A vehicle's traction battery stands on a steel floor plate between two upright end plates. It needs a cover over its top and long sides. Sizes are in mm from the floor's top face and the pack's middle.

- The end plates are 365 wide and 254.5 high. Their outer faces are 748 apart.
- From the top of each end plate a lifting ear rises, 60 wide and 8 thick. It must stay free for the hoist.
- Live links between the cells reach up to 231.5.
- The floor has four M6 threads, at x = ±201 and y = ±336.
- Spray must stay out. The cover comes off for repairs.
- 50 a year.

The end plates already close the ends, so the cover can be a plain hat section, open at both ends: one sheet with four folds and no welded corners. It is laser-cut and folded from 2 mm S235, then powder-coated.

Inside it measures 366 x 255 mm. That leaves 0.5 mm round the end plates for sealant, and 23.5 mm above the live links. It is 748 mm long, flush with the end plates' outer faces, so the sealant has their full thickness to lie on.

Feet 30 mm wide rest on the floor and take the four screws through 6.6 mm holes. They also give the sealant a broad bed.

The top has a notch at each end, 62 mm wide and 8.5 mm deep, through which the ears pass. The hoist then pulls on the end plates, and the cover carries none of the pack's weight.

CAD program (CadQuery, mm):

```python
"""Battery lid."""

import cadquery as cq

SKIN_T = 2
CELL = (174, 54, 200)
CELLS = 12
PACK_PAD_GAP = 3
CELL_PITCH = CELL[1] + PACK_PAD_GAP
STACK_L = CELLS * CELL_PITCH + PACK_PAD_GAP
PACK_END_T = 8
PACK_HALF = 183
PACK_H = 255
PUSH_ROOM = 45
PACK_END_Y = (STACK_L + PUSH_ROOM) / 2
EAR_W = 60


def mirrored(half):
    """The points of a half outline, and back again on the other side of its second axis."""
    return [*half, *((-a, b) for a, b in reversed(half) if a)]


def bends(body, radius, *corners):
    """Round the long edges at these (x, z) corners, on both sides of the lid."""
    return (
        body.edges("|Y")
        .filter(lambda e: (round(abs(e.Center().x)), round(e.Center().z)) in corners)
        .fillet(radius)
    )


def hat(half, high, foot, length):
    """A folded cover with two feet; half and high are inner sizes."""
    outer = half + SKIN_T
    points = [
        (half, high),
        (half, 0),
        (half + foot, 0),
        (half + foot, SKIN_T),
        (outer, SKIN_T),
        (outer, high + SKIN_T),
    ]
    body = cq.Workplane("XZ").polyline(mirrored(points)).close().extrude(length / 2, both=True)
    body = bends(body, SKIN_T, (half, high), (outer, SKIN_T))
    return bends(body, 2 * SKIN_T, (half, 0), (outer, high + SKIN_T))


lid = hat(PACK_HALF, PACK_H, 30, 2 * (PACK_END_Y + PACK_END_T))

lid = (
    lid.copyWorkplane(cq.Workplane("XY", origin=(0, 0, SKIN_T)))
    .rarray(2 * PACK_HALF + 36, 2 * PACK_END_Y - 60, 2, 2)
    .hole(2 * 3.3, 3)
)

ear_slots = (
    cq.Workplane("XY", origin=(0, 0, PACK_H))
    .pushPoints([(0, PACK_END_Y + PACK_END_T), (0, -PACK_END_Y - PACK_END_T)])
    .box(EAR_W + 2, 2 * PACK_END_T + 1, 3 * SKIN_T)
)

result = lid.cut(ear_slots)
```
